- Backs a vertical seam where two sheets of a cabinet's skin meet, and holds the edges of both. One of the sheets comes off for service.
- Stands between a floor and a roof plate, 4.76 mm thick and 288.5 mm apart. Each plate has a countersunk M5 hole on this part's axis, 281.5 mm from the cabinet's middle.
- The sheets are 1.52 mm thick and their inner faces lie 291.0 mm from the middle. Each has 4.5 mm holes 7 mm from the seam, at 30.2 and 258.2 mm above the floor plate.
- Posts elsewhere carry the cabinet's load. This part takes someone leaning on the seam: 200 N at mid-height.
- Number needed: 480 a year.
- The air is cold and damp.

A bar with threads in its ends and side does the whole job, so I start from stock: 19.05 × 25.4 mm flat bar in 6061-T6, sawn to 288.48 mm and tapped in a jig. It needs no paint in damp air.

The wide side faces the skin. It takes two M4 rows 14 mm apart, one for each sheet, and still has 3.7 mm of metal outside each thread. The threads go right through the 19.05 mm, so nothing depends on drilling depth, and a removable sheet always finds full thread.

Each end has an M5 thread 16 mm deep. The cross holes lie 30 mm from the ends, so the threads never meet.

Leaning with 200 N at mid-height bends the bar with 14 N m, which gives about 9 MPa.

The model, in FreeCAD:

```python
"""Stile. Behind each seam of the cabinet's skin."""

import FreeCAD as App
import Part
from FreeCAD import Vector

PLATE = 4.76
CABINET_Z = 260
DECK_Z = 558
FLOOR_Z, ROOF_Z = CABINET_Z + PLATE, DECK_Z - PLATE
POST = 25.4
STILE = 19.05
STILE_SCREWS = (295, 523)

high = ROOF_Z - FLOOR_Z
stile = Part.makeBox(STILE, POST, high, Vector(-STILE / 2, -POST / 2, 0))

holes = []
for z, way in ((0, 1), (high, -1)):
    holes.append(Part.makeCylinder(5 / 2, 16, Vector(0, 0, z), Vector(0, 0, way)))
for y in (-7, 7):
    for z in STILE_SCREWS:
        holes.append(Part.makeCylinder(4 / 2, 2 * STILE, Vector(-STILE, y, z - FLOOR_Z), Vector(1, 0, 0)))

result = stile.cut(holes)
Part.show(result)
```
